Sole of a toy robot's boot and lower half of its gearbox; one design fits both boots, 200,000 a year. Datum: floor level, on the centre line, 20 mm ahead of the wheel axle.

- Boot: its opening is 44.3 × 75.3 mm, from 32.75 mm behind to 42.55 mm ahead, with cut corners. Inside, its floor is about 3.6 mm up, with ribs 5.1 mm up that begin 22.4 mm out at the sides and 19 mm out at the toe.
- Wheels: 25 × 4.5 mm, from 12.3 mm out, on a 2 mm axle 12.5 mm up.
- Rollers: 12 × 4 mm, from 7.3 mm out, on a 2 mm axle 35 mm ahead and 6 mm up.
- Level with the wheel axle: a 20 × 15 × 25 mm motor, 15.75 mm ahead, lying across from 2.7 mm on its shaft's side of the centre line to 22.3 mm on the other; 1.5 mm gear pins 7.75 mm ahead, 1 and 10.5 mm behind; and the lid's face.
- Gears: up to 14.6 mm in diameter, from 9.85 mm out on the motor shaft's side to 0.95 mm past the centre line.
- Lid: held by three 2.2 × 8 mm tapping screws, through 2.5 mm of it.

One foot may carry the whole 4.1 N.

All shafts but the rollers' lie at one height, so I split the gearbox there. Motor and gears then drop in from above and the lid closes every bearing. ABS, injection-moulded, gives floor, gear trough and seats in one piece.

The floor is 1.7 mm thick and lies 2 mm above the ground. Its windows clear the wheels by about 0.7 mm at each end and the rollers by about 0.5 mm.

Tabs 1.25 mm thick at the sides and the toe reach in between the boot's floor and its ribs, 0.15 mm below them. The boot's closing halves trap them, so the plate needs no screws of its own to the boot.

The axles turn in half seats of 2.15 mm. They turn slowly, so greased plastic is enough at these loads. The gear pins lie still in theirs. Two ribs bed the motor's flat side, and three posts with 1.8 mm pilots take the lid's screws.

The part in FreeCAD (millimetres):

```python
"""Sole plate."""

import math
import FreeCAD as App
import Part
from FreeCAD import Vector

RIB = 1.2
DRAFT = 1.0
BOSS_DRAFT = 0.6
PILOT_D = 1.8
BOSS_D = 4.6
MODULE = 0.5
STAGES = [(8, 24), (10, 25), (10, 28), (10, 28)]  # 58.8 : 1
AXLE_Y = 20
AXLE_D = 2
WHEEL_D = 25
WHEEL_X = 12.3
WHEEL_W = 4.5
ROLLER_Y, ROLLER_D, ROLLER_X, ROLLER_W = -35, 12, 7.3, 4
GEAR_PIN_D = 1.5
GEAR_PIN_X = -11
GEAR_PINS = (8, 14, 14)
MOTOR_X = -2.7
MOTOR_L = 25
MOTOR_W = 20
MOTOR_NOSE = (6, 1.6)
MOTOR_TAIL = (10, 2)
TROUGH_X, TROUGH_STEP, TROUGH_END, CASE_WALL = -10, -4.7, 1.1, 2
SOLE_OUTLINE = [(18.8, 32.6), (22, 22), (22, -27), (13.6, -42.4)]
FLOOR_Z, FLOOR_TOP, TAB_TOP, TAB_X, TAB_Y = 2, 3.7, 4.95, 24.2, (-27.4, 12)
TOE_TAB = (16.5, -35, 21.5, -28.5)
CASE_SCREWS = [(7.6, 9), (0, -30.8), (-15.6, -9)]


def slope(degrees):
    return math.tan(math.radians(degrees))


def both_ways(half):
    """A symmetric outline from its right half, listed from top to bottom."""
    return list(half) + [(-x, y) for x, y in reversed(half)]


def shrunk(points, by):
    """An outline with each side moved inward."""
    turn = math.copysign(1, sum(a[0] * b[1] - b[0] * a[1] for a, b in zip(points, [*points[1:], points[0]])))
    out = []
    for before, here, after in zip([points[-1], *points[:-1]], points, [*points[1:], points[0]]):
        u = Vector(here[0] - before[0], here[1] - before[1], 0).normalize()
        v = Vector(after[0] - here[0], after[1] - here[1], 0).normalize()
        move = Vector(-u.y - v.y, u.x + v.x, 0) * (turn * by / (1 + u.dot(v)))
        out.append((here[0] + move.x, here[1] + move.y))
    return out


def outline(points, z=0.0):
    """A closed wire through corners (x, y)."""
    return Part.makePolygon([Vector(x, y, z) for x, y in [*points, points[0]]])


def prism(points, z0, z1, draft=DRAFT):
    """An outline at z0 drawn to z1, narrowing by the draft."""
    narrowing = abs(z1 - z0) * slope(draft)
    return Part.makeLoft([outline(points, z0), outline(shrunk(points, narrowing), z1)], True, True)


def rectangle(x0, y0, x1, y1):
    return [(x0, y0), (x1, y0), (x1, y1), (x0, y1)]


def block(x0, y0, x1, y1, z0, z1, draft=DRAFT):
    return prism(rectangle(x0, y0, x1, y1), z0, z1, draft)


def post(at, d, z0, z1, draft=BOSS_DRAFT):
    """A round post of diameter d at z0 that narrows down toward z1 (widening, if the draft is negative)."""
    height = z0 - z1
    return Part.makeCone(d / 2, d / 2 - height * slope(draft), height, Vector(at[0], at[1], z0), Vector(0, 0, -1))


def flipped(points):
    return [(-x, y) for x, y in points]


AXLE_Z, ROLLER_Z = WHEEL_D / 2, ROLLER_D / 2
SHAFTS = [AXLE_Y - sum(MODULE * sum(stage) / 2 for stage in STAGES[k:]) for k in range(len(STAGES) + 1)]  # motor, three gear pins, axle
MOTOR_BAY = (MOTOR_X - 0.05, SHAFTS[0] - MOTOR_W / 2 - 0.2, MOTOR_X + MOTOR_L + 0.25, SHAFTS[0] + MOTOR_W / 2 + 0.2)
TROUGH_BEND, TROUGH_REAR = MOTOR_BAY[3] + CASE_WALL, AXLE_Y + 8
TROUGH = [(TROUGH_X, SHAFTS[0] - 4), (TROUGH_STEP, SHAFTS[0] - 4), (TROUGH_STEP, TROUGH_BEND), (TROUGH_END, TROUGH_BEND), (TROUGH_END, TROUGH_REAR), (TROUGH_X, TROUGH_REAR)]


def case_outline(end):
    """Round the gear trough and the motor's bay, as far as end."""
    x0, y0, y1 = TROUGH_X - CASE_WALL, MOTOR_BAY[1] - 1.4, MOTOR_BAY[3] + 1.4
    return [(x0, SHAFTS[0] - 5.4), (TROUGH_STEP, SHAFTS[0] - 5.4), (TROUGH_STEP, y0), (end, y0), (end, y1), (TROUGH_END + 3, y1), (TROUGH_END + 3, TROUGH_REAR + 1.4), (x0, TROUGH_REAR + 1.4)]


def case_bearings():
    """Half seats in the faces where sole and lid meet. Motor and gear pins lie still in them; only the two axles turn, slowly and in grease."""
    seat = lambda d, x0, x1, y, z: Part.makeCylinder(d / 2, x1 - x0, Vector(x0, y, z), Vector(1, 0, 0))
    pins = [seat(GEAR_PIN_D + 0.05, GEAR_PIN_X - 0.05, GEAR_PIN_X + length + 0.05 + (length < 10), y, AXLE_Z) for y, length in zip(SHAFTS[1:], GEAR_PINS)]
    motor = [seat(3, TROUGH_X - 3, TROUGH_X + 1, SHAFTS[0], AXLE_Z), seat(MOTOR_NOSE[0] + 0.1, TROUGH_STEP - 1, MOTOR_X + 1, SHAFTS[0], AXLE_Z),
             seat(MOTOR_TAIL[0] + 0.1, MOTOR_BAY[2] - 1, MOTOR_BAY[2] + 3, SHAFTS[0], AXLE_Z)]
    return [*pins, *motor, seat(AXLE_D + 0.15, -14, 14, AXLE_Y, AXLE_Z), seat(AXLE_D + 0.15, -9, 9, ROLLER_Y, ROLLER_Z)]


def roller_bearings(z0, z1):
    return [block(x - 1, ROLLER_Y - 2.8, x + 1, ROLLER_Y + 2.8, z0, z1, BOSS_DRAFT) for x in (ROLLER_X - 1.3, 1.3 - ROLLER_X)]


def make_sole_plate():
    """The sole, and the lower half of the gearbox; its tabs lie between the boot's floor and ribs above it, at the ankle and at the toe."""
    window = lambda x, width, y, half: [Part.makeBox(width, 2 * half, FLOOR_TOP - FLOOR_Z + 1.01, Vector(left, y - half, FLOOR_Z - 1)) for left in (x, -x - width)]
    sole = prism(both_ways(SOLE_OUTLINE), FLOOR_TOP, FLOOR_Z)
    adds = [block(a, TAB_Y[0], b, TAB_Y[1], FLOOR_TOP, TAB_TOP) for a, b in ((19.5, TAB_X), (-TAB_X, -19.5))]
    adds += [prism(tab, FLOOR_TOP, TAB_TOP) for tab in (rectangle(*TOE_TAB), flipped(rectangle(*TOE_TAB)))]
    case = prism(case_outline(MOTOR_BAY[2] + 1.5), FLOOR_TOP, AXLE_Z, BOSS_DRAFT)
    case = case.cut(prism(TROUGH, AXLE_Z, FLOOR_TOP, BOSS_DRAFT)).cut(block(*MOTOR_BAY, AXLE_Z, FLOOR_TOP, 0.5))
    adds.append(case)
    adds += [block(x, MOTOR_BAY[1] - 0.5, x + RIB, MOTOR_BAY[3] + 0.5, FLOOR_TOP, TAB_TOP) for x in (2, 12)]  # motor bed
    adds += [block(WHEEL_X - 2.3, AXLE_Y - 3.5, WHEEL_X - 0.3, AXLE_Y + 3.5, FLOOR_TOP, AXLE_Z, BOSS_DRAFT), *roller_bearings(FLOOR_TOP, ROLLER_Z)]
    adds += [post(at, BOSS_D, AXLE_Z, FLOOR_TOP, -BOSS_DRAFT) for at in CASE_SCREWS]
    cuts = [post(at, PILOT_D, AXLE_Z + 0.1, FLOOR_TOP) for at in CASE_SCREWS]
    cuts += [*window(WHEEL_X - 0.25, WHEEL_W + 0.8, AXLE_Y, 9.6), *window(ROLLER_X - 0.25, ROLLER_W + 0.8, ROLLER_Y, 6)]
    cuts += case_bearings()
    return sole.multiFuse(adds).removeSplitter().cut(cuts).removeSplitter()


result = make_sole_plate()
Part.show(result)
```
